Design the lid of a rack controller, 500 a year. It closes a steel case 433 × 475 × 131 outside, walls 1.5 thick, with a corner 50 × 196 missing at the rear right. Datum: lower left rear corner; x right, y forward, z up, in mm.

The lid sits between the walls, flush at z 131, on supports at z 129.5: the rear and front corners, both side edges round y 122, a partition at y 254 and a beam 1.5 thick at y 359. M3 screws come through the rear wall at x 109.5, 216.5 and 284.5, z 124.5, and through the sides at y 276 and 389, z 122. Fittings behind the rear wall reach up to z 125 at x 159 to 205 and 311 to 320. A 410 mm stiffener is welded below at y 243, set on 4 mm pins at x 36.5, 216.5 and 396.5.

Cooling air, 45 m³/h, enters between y 260 and 405; no fingers. A hand leans on it with 200 N.

The lid is 1.5 mm DC01 steel, zinc plated. The air needs a wide field of small slots, so I have it turret-punched: 118 × 23 slots of 2 × 4 mm, 21,700 mm² open. At 45 m³/h the air enters at only 0.6 m/s. The rows are spaced so that a 2 mm land lies over the beam at y 359, which therefore covers no slot.

The outline keeps 0.4 mm of play to the side walls. Flanges fold down inside them, 12 mm deep at front and rear and 16 mm at the sides. The rear and side ones carry pressed-in M3 nuts for the seven screws. Those holes lie too near the bends to punch, so they are drilled afterwards. Over the rear fittings the flange is notched to 5 mm.

Six half-sheared pads, 0.2 mm proud, give the stiffener's spot welds a defined contact, and three 4 mm holes take the pins.

Between slots only 1.5 mm in 3.5 mm is metal, so a hand on the band is the worst case and needs a test.

CAD program (CadQuery, mm):

```python
"""Cover."""

import math

import cadquery as cq

WIDTH, DEPTH, HEIGHT = 433, 475, 131
REAR_W, BAY_Y = 383, 196  # the cable bay lies right of and behind these
MID = WIDTH / 2
SHEET = 1.5  # every inside radius is one thickness
ROUND = 2 * SHEET
UNDER_COVER = HEIGHT - SHEET  # the cover rests on all that reaches this height
CLINCH_HOLE = {3: 4.2, 4: 5.4}
VENT, VENT_PITCH = (2, 4), (3.5, 6)
BAND_Y, BAND_COUNT = 332, (118, 23)
COVER_PLAY, COVER_RELIEF = 0.4, 2
COVER_EDGE = SHEET + COVER_PLAY
END_FLANGE, SIDE_FLANGE = 12, 16
END_FLANGE_X, SIDE_FLANGE_Y = 22, (256, 409)
FLANGE_NOTCHES, NOTCH_FLANGE = [(156, 208), (308, 323)], 5  # clear fuse holder, switch and post nut
COVER_SCREW_Z, COVER_SCREW_X = 124.5, (109.5, MID, 284.5)
SIDE_SCREW_Z, SIDE_SCREW_Y = 122, (SIDE_FLANGE_Y[0] + 20, SIDE_FLANGE_Y[1] - 20)
RIB_Y, PAD_D, PAD_H, JIG_D = 243, 12, 0.2, 4
WELD_PADS = [(MID + s * (30 + 80 * k), RIB_Y) for s in (-1, 1) for k in range(3)]
JIG_HOLES = [(MID + 180 * k, RIB_Y) for k in (-1, 0, 1)]


def flange(plane, edge, s, low, length):
    """A flange down to low with its right-angle bend; edge is its outer face, s the way inward."""
    x, z = edge + s * ROUND, HEIGHT - ROUND  # the bend's centre
    diagonal = math.sqrt(0.5)
    return (
        plane.moveTo(edge, low)
        .lineTo(edge, z)
        .threePointArc((x - s * ROUND * diagonal, z + ROUND * diagonal), (x, HEIGHT))
        .lineTo(x, UNDER_COVER)
        .threePointArc((x - s * SHEET * diagonal, z + SHEET * diagonal), (edge + s * SHEET, z))
        .lineTo(edge + s * SHEET, low)
        .close()
        .extrude(length)
    )


def fold_gap(length):
    """The room a bend takes from the flat, with a relief at each end."""
    return (
        cq.Workplane("XY")
        .box(length, 2 * ROUND, 4 * SHEET)
        .rarray(length + COVER_RELIEF, 1, 2, 1)
        .box(COVER_RELIEF, 2 * ROUND + SHEET, 4 * SHEET)
    )


low = HEIGHT - END_FLANGE
ends = ((SHEET, 1, REAR_W - END_FLANGE_X), (DEPTH - COVER_PLAY, -1, WIDTH - END_FLANGE_X))
sides, (y0, y1) = ((COVER_EDGE, 1), (WIDTH - COVER_EDGE, -1)), SIDE_FLANGE_Y
band = (BAND_COUNT[0] * VENT_PITCH[0], BAND_COUNT[1] * VENT_PITCH[1])

# the land round the vents
deck = (
    cq.Workplane("XY", origin=(0, 0, UNDER_COVER))
    .polyline([
        (COVER_EDGE, COVER_EDGE), (REAR_W - COVER_EDGE, COVER_EDGE), (REAR_W - COVER_EDGE, BAY_Y + COVER_EDGE),
        (WIDTH - COVER_EDGE, BAY_Y + COVER_EDGE), (WIDTH - COVER_EDGE, DEPTH - COVER_PLAY), (COVER_EDGE, DEPTH - COVER_PLAY),
    ])
    .close()
    .pushPoints(JIG_HOLES)
    .circle(JIG_D / 2)
    .pushPoints(WELD_PADS)
    .circle(PAD_D / 2)
    .pushPoints([(MID, BAND_Y)])
    .rect(*band)
    .extrude(SHEET)
)
for y, _, x1 in ends:
    deck = deck.cut(fold_gap(x1 - END_FLANGE_X).translate(((END_FLANGE_X + x1) / 2, y, HEIGHT)))
for x, _ in sides:
    gap = fold_gap(y1 - y0).rotate((0, 0, 0), (0, 0, 1), 90)
    deck = deck.cut(gap.translate((x, (y0 + y1) / 2, HEIGHT)))

# a strip for each column of vents
strip = (
    cq.Workplane("XY", origin=(0, BAND_Y, UNDER_COVER))
    .rect(VENT_PITCH[0], band[1])
    .rarray(VENT_PITCH[0], VENT_PITCH[1], 1, BAND_COUNT[1])
    .rect(*VENT)
    .extrude(SHEET)
    .val()
)
strips = [
    strip.moved(cq.Location((MID + (i - (BAND_COUNT[0] - 1) / 2) * VENT_PITCH[0], 0, 0)))
    for i in range(BAND_COUNT[0])
]

# half-sheared weld pads
cover = (
    cq.Workplane("XY", origin=(0, 0, UNDER_COVER - PAD_H))
    .pushPoints(WELD_PADS)
    .circle(PAD_D / 2)
    .extrude(SHEET)
)
for y, s, x1 in ends:
    plane = cq.Workplane("YZ", origin=(END_FLANGE_X, 0, 0))
    cover = cover.union(flange(plane, y, s, low, x1 - END_FLANGE_X))
for x, s in sides:
    plane = cq.Workplane("XZ", origin=(0, y0, 0))
    cover = cover.union(flange(plane, x, s, HEIGHT - SIDE_FLANGE, y0 - y1))
for a, b in FLANGE_NOTCHES:
    notch = cq.Workplane("XY").box(b - a, ROUND, END_FLANGE - NOTCH_FLANGE, centered=False)
    cover = cover.cut(notch.translate((a, 0, low)))

# the nuts' holes lie too near the bends to be punched
cover = cover.cut(
    cq.Workplane("XZ")
    .pushPoints([(x, COVER_SCREW_Z) for x in COVER_SCREW_X])
    .circle(CLINCH_HOLE[3] / 2)
    .extrude(-2 * SHEET)
)
cover = cover.cut(
    cq.Workplane("YZ")
    .pushPoints([(y, SIDE_SCREW_Z) for y in SIDE_SCREW_Y])
    .circle(CLINCH_HOLE[3] / 2)
    .extrude(WIDTH)
)

result = cq.Workplane(obj=cover.val().fuse(deck.val(), *strips))
```
